- Middle plate of a robot's carton gripper. It hangs under a post and carries the valves above and the suction frame below.
- Datum: the post's axis, x and y in the plate's plane.
- Post, on top: 60 mm square, with M8 threads on a 36 mm square.
- Two rails beneath: 30 mm square, 220 long in x, at y = ±45, with M8 threads at x = ±90.
- Valve block on top: x −104 to 124, y 66 to 136, 2.7 kg, M6 threads at (±70, 84).
- Vacuum switch on top: x −40 to 20, y −206 to −156, M6 threads at (−28, −182) and (8, −182).
- About 20 kg hangs from the rails, at 24 m/s².
- Low mass, hosed-down hall.
- 800 a year.

The units lie in one plane but not in a neat rectangle, so the plate follows them. Laser-cut 6061 makes any outline at no extra work, and it is light. Anodising suits the wet hall.

The main field is 240 × 208 mm and carries post, rails and valve block. A tongue about 70 mm wide runs out to y = −205 for the switch alone. Hollow 12 mm corners join it to the field, so there is no sharp notch.

At 12 mm thick the plate hardly works: half of 480 N on a 72 mm lever, from post screws to rail screws, gives under 4 MPa across the field.

All holes are plain, 9 mm for M8 and 6.6 for M6, since every neighbour has its own threads. The post's screws come up between the rails, where their heads have room.

CAD program (FreeCAD, mm):

```python
"""Gripper deck."""

import math

import FreeCAD as App
import Part
from FreeCAD import Vector

LEFT, RIGHT = 1, -1
SIDES = (RIGHT, LEFT)
POST_PITCH = 36
DECK_PLATE = [(-100, -58, 10), (-57, -80, -12), (-37, -197, 8), (17, -197, 8), (37, -80, -12), (120, -58, 10), (120, 130, 10), (-100, 130, 10)]
DECK_PLATE_T = 12
RAIL_Y = 45
MANIFOLD_HOLES = [(-70, 84), (70, 84)]
SWITCH_HOLES = [(-28, -182), (8, -182)]


def grid(a, b):
    return [(i * a / 2, j * b / 2) for i in (-1, 1) for j in (-1, 1)]


def rim(c, n):
    return Vector(c[0] + c[2] * math.cos(n), c[1] + c[2] * math.sin(n), 0)


def outline(corners):
    """The face inside a line drawn taut round the corners."""
    pairs = list(zip(corners, corners[1:] + corners[:1]))
    normals = [math.atan2(b[1] - a[1], b[0] - a[0]) - math.acos((a[2] - b[2]) / math.hypot(b[0] - a[0], b[1] - a[1])) for a, b in pairs]
    edges = []
    for (a, b), n, following in zip(pairs, normals, normals[1:] + normals[:1]):
        edges.append(Part.LineSegment(rim(a, n), rim(b, n)).toShape())
        sweep_angle = (following - n) % (2 * math.pi) - (2 * math.pi if b[2] < 0 else 0)
        edges.append(Part.Arc(rim(b, n), rim(b, n + sweep_angle / 2), rim(b, following)).toShape())
    return Part.Face(Part.Wire(edges))


def drills(points, d):
    return [Part.makeCylinder(d / 2, DECK_PLATE_T + 2, Vector(x, y, -1)) for x, y in points]


POST_HOLES = grid(POST_PITCH, POST_PITCH)
RAIL_TOP_X = (-90, 90)

# post and rails
holes = drills(POST_HOLES + [(x, s * RAIL_Y) for x in RAIL_TOP_X for s in SIDES], 9)
# valves
holes += drills(MANIFOLD_HOLES + SWITCH_HOLES, 6.6)

plate = outline(DECK_PLATE).extrude(Vector(0, 0, DECK_PLATE_T))

result = plate.cut(holes)
Part.show(result)
```
